Dry air at 0.9 MPa passes through this line between a valve and the underside of a breaker's tank. Taking the stop inside the valve's 8 mm compression fitting as the origin, that fitting faces to the rear; the stop of the tank's fitting, also 8 mm, lies 603 mm to the rear, 372 mm to the right and 86 mm up, and faces down. Each fitting takes in 15 mm of straight tube, and similar lines run 45 mm above and below. It is outdoors, must allow small errors between tank and valve, and is made 300 times a year.

Soft copper tube of 8 x 1 mm suits the fittings, doesn't rust, and gives a little when tank and valve aren't quite in line. The pressure hardly loads it: 0.9 × 3 / 1 = 2.7 MPa in the wall.

The route follows the three directions in turn: straight back from the valve, across to the right at the same height, then up into the tank. That takes only two bends, both of 90°, and the long runs stay level, so the lines above and below keep their distance.

The bends have a 24 mm radius, three times the tube's diameter, which one tool forms without a mandrel. The last leg keeps 62 mm straight beyond its bend, more than the 15 mm that the fitting takes in. About 1,040 mm of tube is used.

The model, in FreeCAD:

```python
"""Middle pipe, drawn in its place on the breaker: x to the right, y to the rear, z up.
The stop in the valve's fitting, the brief's origin, lies at (-372, -1103, 1735)."""

import math
import FreeCAD as App
import Part
from FreeCAD import Vector

BONDED_SEAL = (13.7, 20.6, 2)  # for G1/4: bore, outside, thickness
BEARER = (140, 60, 7)
VALVE_POST_X = -110
POLE_PITCH, POLE_Y, POLE_Z, POLE_ROLL = 780, 110, 2150, 30
PORT_AT = -610
PORT_R = 312
PIPE_D, PIPE_WALL, PIPE_BEND, PIPE_SOCKET, UNION_L = 8, 1, 24, 15, 30
MANIFOLD = (40, 50, 230)
GALLERY_Y = -1118
MANIFOLD_X = VALVE_POST_X - BEARER[0] / 2 - MANIFOLD[0] / 2
VALVE_Z = (1780, 1735, 1690)
VALVE_L = 150


def tank_place(pole):
    return App.Placement(Vector(pole * POLE_PITCH, POLE_Y, POLE_Z), App.Rotation(Vector(0, 1, 0), pole * POLE_ROLL))


def pole_pipe_points(pole):
    x, y, z = MANIFOLD_X - MANIFOLD[0] / 2 - BONDED_SEAL[2] - VALVE_L, POLE_Y + PORT_AT, VALVE_Z[pole + 1]
    below = lambda reach: tank_place(pole).multVec(Vector(0, PORT_AT, -reach))
    return [
        Vector(x, GALLERY_Y + UNION_L - PIPE_SOCKET, z),
        Vector(x, y, z),
        below((POLE_Z - z) / math.cos(math.radians(pole * POLE_ROLL))),
        below(PORT_R + BONDED_SEAL[2] + UNION_L - PIPE_SOCKET),
    ]


def fillet_polyline(points, radius):
    edges = []
    start = points[0]
    for before, corner, after in zip(points, points[1:], points[2:]):
        u = (before - corner).normalize()
        v = (after - corner).normalize()
        half = u.getAngle(v) / 2
        setback = radius / math.tan(half)
        arc_start = corner + u * setback
        arc_mid = corner + (u + v).normalize() * (radius / math.sin(half) - radius)
        arc_end = corner + v * setback
        edges.append(Part.LineSegment(start, arc_start).toShape())
        edges.append(Part.Arc(arc_start, arc_mid, arc_end).toShape())
        start = arc_end
    edges.append(Part.LineSegment(start, points[-1]).toShape())
    return Part.Wire(edges)


points = pole_pipe_points(0)
diameter = PIPE_D
wall = PIPE_WALL
bend = PIPE_BEND

path = fillet_polyline(points, bend)


def rod(radius):
    profile = Part.Wire(Part.Circle(points[0], points[1] - points[0], radius).toShape())
    return path.makePipeShell([profile], True, False)


tube = rod(diameter / 2).cut(rod(diameter / 2 - wall))

result = tube
Part.show(result)
```
